- Keeps a 13 kg sealed battery on the floor of a vehicle that crosses ruts, and stops it moving sideways.
- Datum: the floor's top face, at the battery's centre.
- Battery: 197 wide across the vehicle, 165 long, its top 171.5 up. Widths vary a little between makes. Angles on the floor already hold it lengthwise.
- Terminals on top at 72 either side of centre and 58 toward one end, 16 across.
- A foam pad 8 thick goes between the battery and this part, and should be squeezed by about a third.
- Chassis walls 137 either side of centre; deck 203 above the floor.
- The floor can be given threads beside the battery.
- Load: 260 N upward in a jolt.
- 120 a year (two per vehicle). The battery is changed by the grower.

One strap over the middle clears the terminals and comes off with two screws. It is 1.9 mm 5052, 30 mm wide, laser-cut and bent four times.

Its underside is 176.9 mm above the floor, which leaves 5.4 mm for the 8 mm pad: the third asked for. The legs stand upright, 200 mm apart inside. The strap therefore slips over the battery easily, and takes a make up to 3 mm wider.

Upright legs are what stops the battery moving sideways. Splayed by 4 degrees, they would slip on more easily still, but would stand 12 mm clear of it at the floor on each side, and about 40 N at the top would sway the strap that far. Upright, they leave it 1.5 mm on each side, and it meets a leg just above the foot, where the strap is stiff.

The feet reach 134 mm from the centre, 3 mm short of the walls, with M5 screws at 112; the floor's designer is asked for the threads there. Each foot takes 130 N over the 11 mm between bend and screw: about 79 MPa, two fifths of yield. A sideways push of 260 N, 4 mm above the foot, would add about 58 MPa. In such a jolt the top strip bows, and the battery's stiff lid then bears mostly near the legs. The 6.6 mm screw holes and the legs' spring take up small errors in the bends.

The model, in FreeCAD:

```python
"""Battery hold-down. Its upright legs stop the battery sideways."""

import FreeCAD as App
import Part
from FreeCAD import Vector

THIN = 1.9
SKIN_T = 1.52
TUBE_WALL = 1.5
M6_HOLE = 6.6
GROUND_CLEARANCE = 140
FLOOR_Z = GROUND_CLEARANCE + SKIN_T
BATTERY = (197, 165, 170)
HOLD_DOWN_WIDTH, HOLD_DOWN_PLAY, HOLD_DOWN_END, HOLD_DOWN_SCREW_X, PAD_T = 30, 1.5, 134, 112, 8  # the play is on each side of the battery
BATTERY_Z = FLOOR_Z + TUBE_WALL
SIDES = (1, -1)


def bends(shape, low, high):
    """The edges across the strip at its bends, with their height between low and high."""
    found = []
    for e in shape.Edges:
        p = e.CenterOfMass
        if abs(p.y) < 0.01 and abs(p.x) < HOLD_DOWN_END - 1 and low < p.z < high:
            found.append(e)
    return found


PAD_Z = BATTERY_Z + BATTERY[2] - 2.6  # the foam pad is squeezed by a third

x, top, c = (BATTERY[0] + THIN) / 2 + HOLD_DOWN_PLAY, PAD_Z + PAD_T - FLOOR_Z + THIN / 2, THIN / 2
outline = [
    (-HOLD_DOWN_END, 0), (-x + c, 0), (-x + c, top - c), (x - c, top - c), (x - c, 0), (HOLD_DOWN_END, 0),
    (HOLD_DOWN_END, THIN), (x + c, THIN), (x + c, top + c), (-x - c, top + c), (-x - c, THIN), (-HOLD_DOWN_END, THIN),
]
points = [Vector(px, -HOLD_DOWN_WIDTH / 2, pz) for px, pz in outline]
strap = Part.Face(Part.makePolygon(points + points[:1])).extrude(Vector(0, HOLD_DOWN_WIDTH, 0))

# bent with an inside radius of one thickness
strap = strap.makeFillet(THIN, bends(strap, 0.01, top + c - 0.01))
outside = bends(strap, -0.01, 0.01) + bends(strap, top + c - 0.01, top + c + 0.01)
strap = strap.makeFillet(2 * THIN, outside)

for s in SIDES:
    strap = strap.cut(Part.makeCylinder(M6_HOLE / 2, 4, Vector(s * HOLD_DOWN_SCREW_X, 0, -1)))

result = strap
Part.show(result)
```
